This worm lets a handwheel turn a valve actuator. It must lock when the gear pushes back.

Positions run along its axis from the gear's centre plane, positive toward the handwheel. The gear has 60 teeth, module 1.5, right-handed, 54 mm away; one turn moves one tooth. Bearings: a 12.03 mm bush from -36 to -24, and a 10 mm bore from 63 to 73, where water must be kept out. The worm enters through a 22 mm tunnel, which narrows to 16 mm at -18; behind the bush, the hole ends at -36.5.

A captive spring pack, bore 12.2 mm, lies from 40 to 51.9. The worm must compress it from either end, moving up to 2.4 mm. Beyond it, 21.5 mm of width is free up to 61. A 3.5 mm crank pin at 27, reaching to 6.5 mm from the axis, must follow that movement.

The handwheel's 10 mm bore spans 78 to 100, with a 3 mm cross hole at 84. Worst case: 9 Nm by hand, 2,840 N along the axis. Outdoors; 3,000 yearly.

The spacing leaves a pitch diameter of 2 × 54 − 90 = 18 mm. One start then has a lead angle of atan(1.5/18) = 4.8°, below the friction angle of 5.7° at a friction of 0.1, so the worm locks.

The thread is 21 mm across and 30 mm long, and passes the 22 mm tunnel. A 20 mm collar ends at 40 as a shoulder against the spring pack. An M12 × 1 thread behind the pack takes a nut, so the pack resists both ways. A groove 3.6 mm wide round the collar moves the crank pin, yet lets the worm turn.

The tail journal stops 2.1 mm short of the bush's end, so the full shift takes it only 0.3 mm out. The spindle is 9.92 mm across, with an O-ring groove and a cross hole for the wheel's pin. The groove's 7.6 mm core is weakest: 16 × 9 Nm/(π × 7.6³) = 104 MPa in shear.

It is turned from 42CrMo4, nitrided for the sliding thread, ground on its fits, and nickel plated because the spindle stands in rain.

The part in CadQuery (millimetres):

```python
"""Hand worm."""

from math import pi, radians, tan
import cadquery as cq

RUN = 0.05
THIN_WIDE = 2
WHEEL_Y = 78
WHEEL_HUB = 22
WHEEL_BORE, WHEEL_PIN, WHEEL_PIN_D = 10, 6, 3
HAND_M = 1.5
HAND_D = 18
HAND_L = 30
BACKLASH = 0.08
SLEEVE_L = 12
HAND_TAIL = -24
HAND_SHAFT = 12
SHIFT = 2.4
PACK_Y = 40
PACK_L = 11.9
TUNNEL_END = 66
CRANK_PIN = 3.5
TORQUE_Y = 27


def turned(profile):
    """Revolves (r, z) points about z."""
    return cq.Workplane("XZ").polyline(profile).close().revolve(360, (0, 0), (0, 1))


def tube(bore, d, start, end):
    return [(bore / 2, start), (d / 2, start), (d / 2, end), (bore / 2, end)]


def seal_groove(d, z, depth, wide):
    return tube(d - 2 * depth, d + 1, z - wide / 2, z + wide / 2)


def shaft(profile):
    return turned([(0, profile[0][1]), *profile, (0, profile[-1][1])])


def groove_tip(module):
    return module * (pi / 2 + BACKLASH - 2.5 * tan(radians(20)))


def worm_groove(module, d, length):
    """Turns of a right-handed worm's groove, which passes through -x at z = 0."""
    lead, root, top = pi * module, d / 2 - 1.25 * module, d / 2 + 1.2 * module
    narrow = groove_tip(module) / 2
    wide = narrow + (top - root) * tan(radians(20))
    helix = cq.Wire.makeHelix(lead, lead, d / 2)
    one = (
        cq.Workplane("XZ")
        .polyline([(root, -narrow), (top, -wide), (top, wide), (root, narrow)])
        .close()
        .sweep(helix, isFrenet=True, clean=False)
    )
    count = int(length / lead / 2 + 1.5)
    return [one.translate((0, 0, (k - 0.5) * lead)) for k in range(-count, count + 1)]


def worm_blank(module, d, length):
    """The threaded length, with a run-out at each end."""
    neck, tip, end = d / 2 - 1.25 * module - 0.15, d / 2 + module, length / 2
    return [(neck, -end - 7.5), (neck, -end), (tip, -end), (tip, end), (neck, end), (neck, end + 7.5)]


HAND_R, HAND_TIP, HAND_NECK = (HAND_SHAFT - RUN) / 2, HAND_TAIL - SLEEVE_L + SHIFT - 0.3, HAND_TAIL + SHIFT + 0.1
HAND_NUT, HAND_NUT_H, HAND_SEAL = PACK_Y + PACK_L, 6, TUNNEL_END + 2
SPINDLE_R, HAND_END = (WHEEL_BORE - 0.08) / 2, WHEEL_Y + WHEEL_HUB - 1  # with room for its nickel
HAND_BLANK = worm_blank(HAND_M, HAND_D, HAND_L)
HAND_WORM = [(HAND_R - 0.5, HAND_TIP), (HAND_R, HAND_TIP + 0.5), (HAND_R, HAND_NECK), (HAND_BLANK[0][0], HAND_NECK), *HAND_BLANK[1:],
             (10, HAND_BLANK[-1][1]), (10, PACK_Y), (HAND_SHAFT / 2, PACK_Y), (HAND_SHAFT / 2, HAND_NUT + HAND_NUT_H),
             (SPINDLE_R, HAND_NUT + HAND_NUT_H + 1), (SPINDLE_R, HAND_END - 0.5), (SPINDLE_R - 0.5, HAND_END)]
HAND_GROOVES = [tube(12, 21, TORQUE_Y - CRANK_PIN / 2 - RUN, TORQUE_Y + CRANK_PIN / 2 + RUN), seal_groove(WHEEL_BORE, HAND_SEAL, 1.2, THIN_WIDE)]

part = shaft(HAND_WORM)
for groove in HAND_GROOVES:
    part = part.cut(turned(groove))
part = part.cut(
    cq.Workplane("YZ", origin=(0, 0, WHEEL_Y + WHEEL_PIN)).circle(WHEEL_PIN_D / 2).extrude(7, both=True)
)
for turn in worm_groove(HAND_M, HAND_D, HAND_L):
    part = part.cut(turn, clean=False)

result = part
```
